- Covers the exhaust window in each side of a window robot's hollow grip. Air must leave; anything thicker than 2 mm must stay out.
- Datum: y along the body from its middle, z above the glass.
- The flank leans 20° inward toward the top. In plan it is hollow, with a 330 mm radius, and at y = 0, z = 81.5 it lies 27.5 mm from the body's mid-plane.
- The window goes straight through sideways. Its upper edge is an arc through z = 78.1 at y = 0 and 69.8 at y = ±46.9; its lower edge runs through 69.2 and 66.6 at y = ±45.3.
- The wall is ABS, 2.2 mm thick. The flank is smooth for 2 mm round the window.
- A hand closes over it. Loads are finger pressure only.
- 120,000 a year, for left and right sides.

The hand slides over this part, so it follows the flank: a frame 1.1 mm proud of the surface, curved and leaning with it. The frame laps the window's edge by 1.2 mm and hides the joint. Its outer edge is rounded by 0.5 mm all round: left sharp, it would be only 70° along the bottom because of the lean, just where fingers close on it. The rounding takes up 0.7 mm of the face there, too much for a small corner to carry it round. The frame's corners therefore have a radius of 1.8 mm, which also keeps the lap even round the window's corners.

A spigot reaches 1.6 mm into the 2.2 mm wall with 0.1 mm of play all round. It locates the grille while cement sets. Spigot and slots both run straight sideways, so the grille pushes straight in and the mould opens along the same line without slides.

Two bowed slots, 1.8 mm high, stop anything of 2 mm. Two webs of 1.3 mm, 11 mm either side of the middle, divide each slot, so that the long bars don't give under a finger.

The outline is symmetrical about y = 0. One moulding therefore serves both sides, turned by 180°. ABS is tough enough for this and cements well.

The part in CadQuery (millimetres):

```python
"""Grille."""

import math
import cadquery as cq

RIB = 1.3
DECK_Z = 58
CROWN_Z = 85.5
WAIST, WAIST_Z, WAIST_R, FLANK = 27.5, 81.5, 330, 20  # half width of the grip at its edge, its sweep in plan, its lean
GRILLE_TOP, GRILLE_BOTTOM = (48.5, 70.5, 79.3), (46, 65.3, 68)  # half length, z at the ends, z in the middle
GRILLE_T, GRILLE_LAP, GRILLE_EDGE_R = 1.1, 1.2, 0.5


def lean(height, angle):
    return abs(height) * math.tan(math.radians(angle))


def flank_cone(inset):
    """The room beside the grip on the +x side: a cone about a far, upright axis."""
    radius = WAIST_R + inset / math.cos(math.radians(FLANK))
    z0, z1 = DECK_Z - 28, CROWN_Z + 10
    cone = cq.Solid.makeCone(
        radius - lean(WAIST_Z - z0, FLANK),
        radius + lean(z1 - WAIST_Z, FLANK),
        z1 - z0,
        cq.Vector(WAIST + WAIST_R, 0, z0),
        cq.Vector(0, 0, 1),
    )
    return cq.Workplane(obj=cone)


def grille_outline(grow=0.0):
    """A grille seen from the side, in y and z."""
    (top_y, top_end, top_mid), (low_y, low_end, low_mid) = GRILLE_TOP, GRILLE_BOTTOM
    outline = (
        cq.Workplane("YZ", origin=(WAIST - 8, 0, 0))
        .moveTo(-top_y, top_end)
        .threePointArc((0, top_mid), (top_y, top_end))
        .lineTo(low_y, low_end)
        .threePointArc((0, low_mid), (-low_y, low_end))
        .close()
    )
    return outline.offset2D(grow, "intersection") if grow else outline


def grille_way(grow, reach=WAIST + 25):
    """The grille's outline, drawn out along +x through the flank."""
    return (
        grille_outline(grow)
        .extrude(reach - WAIST + 8)
        .edges("|X")
        .fillet(max(0.6 + GRILLE_LAP + grow, 0.6))  # the frame's corners run parallel to the window's
    )


def bowed_slot(half, z_end, z_mid, share, height, depth):
    """A round-ended slot along the middle share of an arc, drawn out along +x."""
    rise = z_mid - z_end
    radius = (half**2 + rise**2) / (2 * rise)
    angle = math.asin(half / radius) * share
    r = height / 2

    def at(rad, turn):
        return (rad * math.sin(turn), z_mid - radius + rad * math.cos(turn))

    end_y, end_z = at(radius, angle)
    tip_y, tip_z = end_y + r * math.cos(angle), end_z - r * math.sin(angle)
    return (
        cq.Workplane("YZ", origin=(WAIST - 8, 0, 0))
        .moveTo(*at(radius + r, -angle))
        .threePointArc(at(radius + r, 0), at(radius + r, angle))
        .threePointArc((tip_y, tip_z), at(radius - r, angle))
        .threePointArc(at(radius - r, 0), at(radius - r, -angle))
        .threePointArc((-tip_y, tip_z), at(radius + r, -angle))
        .close()
        .extrude(depth)
    )


(top_y, top_end, top_mid), (low_y, low_end, low_mid) = GRILLE_TOP, GRILLE_BOTTOM
slot_h, margin, web_y = 1.8, GRILLE_LAP + 2.1, 11

# frame on the flank, spigot in its window
grille = (
    grille_way(0)
    .intersect(flank_cone(0))
    .union(grille_way(-GRILLE_LAP - 0.1).intersect(flank_cone(1.6)))
    .cut(flank_cone(-GRILLE_T))
)

# outer edge, rounded for the hand
grille = grille.faces(cq.selectors.AreaNthSelector(-1)).edges().fillet(GRILLE_EDGE_R)

# two bowed slots with webs
webs = (
    cq.Workplane("YZ", origin=(WAIST - 8, 0, 0))
    .pushPoints([(-web_y, top_end), (web_y, top_end)])
    .rect(RIB, 30)
    .extrude(30)
)
for half, z_end, z_mid, share in (
    (top_y, top_end - margin, top_mid - margin, 0.85),
    (low_y, low_end + margin, low_mid + margin, 0.56),
):
    grille = grille.cut(bowed_slot(half, z_end, z_mid, share, slot_h, 30).cut(webs))

result = grille
```
